Please design the bar that guides the end stop of a robot's turning axis. A rider 76 mm long slides on it, 76 mm each way from the middle, until it meets a polyurethane ring, 20 mm thick, backed by a 5 mm washer and a steel tube of 51 mm bore. All of these run on the bar, and the rider will be bored to suit it.

Measured from the bar's middle, two lugs have their inner faces at 289 mm on either side. Each lug is 56 mm thick with a 25 mm bore.

In an overrun the rider is pushed along the bar with up to 150 kN, acting 55 mm above the bar's axis. The tube then folds by up to 105 mm, and the rider follows. The push itself goes into tube and lug, but the bar must take the tilting. It should survive, as only the tube is replaced. Dusty hall, 400 bars a year.

The offset push tilts the rider with 150 × 0.055 = 8.25 kN m. The bar sees most of it with the rider furthest out. Ring and tube give way by at most 20 + 105 mm, which puts the rider 201 mm off the middle. If the full push lasted that far, the bar would see 8.25 × 490 / 578 = 7.0 kN m.

At 50 mm diameter that is about 570 MPa. Tempered 42CrMo4 of this size yields at about 650, so the bar stays straight. A 40 mm bar would reach about 1,110 MPa and bend. The tube's 51 mm bore rules out anything much thicker.

I start from tempered bright bar of 50 mm, which already has the sliding surface. Only the ends are turned, to 24.7 mm over 30 mm, so they slip into the lugs' bores. The shoulders are 578 mm apart and keep the bar between the lugs without a fastener. All ends are chamfered for threading on rider, rings and tubes. The bar is blackened.

CAD program (build123d, mm):

```python
"""Stop bar."""

import math
from build123d import *

PITCH = {3: 0.5, 4: 0.7, 5: 0.8, 6: 1, 8: 1.25, 10: 1.5, 12: 1.75, 16: 2, 20: 2.5}
WASHER = 5
STOP_TRAVEL = 76
RIDER = (76, 76, 69)
STOP_BAR = 50
STOP_BUFFER = (70, 20)
CRUSH_TUBE = (56, 2.5, 150)  # diameter, wall, length
STOP_HALF = RIDER[1] / 2 + STOP_TRAVEL + STOP_BUFFER[1] + WASHER + CRUSH_TUBE[2]
STOP_BAR_PROFILE = [(0, -STOP_HALF - 30), (24.7, -STOP_HALF - 30, 1), (24.7, -STOP_HALF), (STOP_BAR, -STOP_HALF, 1),
                    (STOP_BAR, STOP_HALF, 1), (24.7, STOP_HALF), (24.7, STOP_HALF + 30, 1), (0, STOP_HALF + 30)]
CUT = Mode.SUBTRACT


def outline(corners):
    """The face inside a polygon whose corners are rounded."""
    points, ends = [Vector(*c[:2]) for c in corners], []
    for k, corner in enumerate(corners):
        p, radius = points[k], corner[2] if len(corner) > 2 else 0
        a, b = (points[k - 1] - p).normalized(), (points[(k + 1) % len(points)] - p).normalized()
        half = math.acos(max(-1, a.dot(b))) / 2
        ends.append((p + a * (radius / math.tan(half)), p + (a + b).normalized() * (radius / math.sin(half) - radius), p + b * (radius / math.tan(half))) if radius else (p,))
    edges = []
    for k, end in enumerate(ends):
        edges += [Edge.make_three_point_arc(*end)] if len(end) > 1 else []
        edges.append(Edge.make_line(end[-1], ends[(k + 1) % len(ends)][0]))
    face = Face(Wire(edges))
    return face if face.normal_at().Z > 0 else outline(corners[::-1])


def chamfered(profile):
    """A turned profile as points (radius, z), with its chamfers."""
    points, out = [Vector(c[0] / 2, c[1]) for c in profile], []
    for k, corner in enumerate(profile):
        p = points[k]
        out += [p + (points[(k + way) % len(points)] - p).normalized() * corner[2] for way in (-1, 1)] if len(corner) > 2 else [p]
    return [(p.X, p.Y) for p in out]


def drill_size(hole):
    """The drill for a hole, and the depth of its full diameter."""
    if hole.kind == "tap":
        return round(hole.d - PITCH[hole.d], 2), hole.depth + (0 if hole.through else 3 * PITCH[hole.d])
    if hole.kind == "ream":
        return hole.d - 0.25, hole.depth + (0 if hole.through else 0.5)
    return hole.d, hole.depth


def drill(holes):
    tools = []
    for h in holes:
        d, depth = drill_size(h)
        mouth = [(h.sink, 0.5), (h.sink, 0), (h.d, (h.d - h.sink) / 2)] if h.sink else [(h.d, 0.5)]
        shoulder = [(h.d, -h.depth), (d, -h.depth)] if d < h.d else []
        end = [(h.d, -h.depth - 0.5), (0, -h.depth - 0.5)] if h.through else [*shoulder, (d, -depth), (0, -depth - 0.3 * d)]
        tools.append(Plane(h.at, z_dir=h.out) * Solid.revolve(Plane.XZ * outline(chamfered([(0, 0.5), *mouth, *end])), 360, Axis.Z))
    if tools:
        add(tools, mode=CUT)


profile = STOP_BAR_PROFILE
holes = ()

with BuildPart() as piece:
    with BuildSketch(Plane.XZ):
        add(outline(chamfered(profile)))
    revolve(axis=Axis.Z)
    drill(holes)

result = piece.part
```
